A sheet-steel box closes the cable port of a robot base, and grinding dust must stay out of the joint. Please design the seal.

The box's rim is a rectangle of 146 × 110 mm outside, with walls 1.5 mm thick. Screwed down on its standoffs, it stops 2 mm from the base's flat, milled face. Measured from the rim's centre, standoffs 8 mm across flats stand inside it at (±63, ±42), and earth screws with 10 mm washers at (±63, 12). The seal must keep clear of both. Outside the rim there is at least 2.5 mm of flat face.

The box comes off every few years for a battery, often with the port facing a wall, so the seal must stay on the base by itself. 1,200 a year.

The gap is set by hard standoffs, so the seal only has to fill it. Closed-cell foam 3 mm thick is squeezed to 2 mm, by a third, which closes it over small waves in the folded rim without bending the sheet.

The frame is 150 × 114 mm outside and 138 × 102 mm inside, a band 6 mm wide. The 1.5 mm rim lands on it with 2 mm to spare outside and 2.5 mm inside, so it still seals if the box sits slightly off centre. More width inside would run into the earth screws: their washers reach 68 mm from the centre, and the foam starts at 69.

It is cut in one piece on a steel-rule die, so no corner has a joint. Self-adhesive foam keeps it on the base when the box comes off.

The model, in CadQuery:

```python
"""Box gasket."""

import cadquery as cq

BOX_WIDTH = 146
BOX_HEIGHT = 110
GASKET = 3
GASKET_OUT = 2
GASKET_WIDTH = 6


def centred(size, radius=0, more=0):
    u, v = [side + 2 * more for side in size]
    return cq.Workplane("XY").rect(u, v).extrude(GASKET).edges("|Z").fillet(radius)


size = (BOX_WIDTH, BOX_HEIGHT)
hole = centred(size, 2, GASKET_OUT - GASKET_WIDTH)

result = centred(size, 3, GASKET_OUT).cut(hole)
```
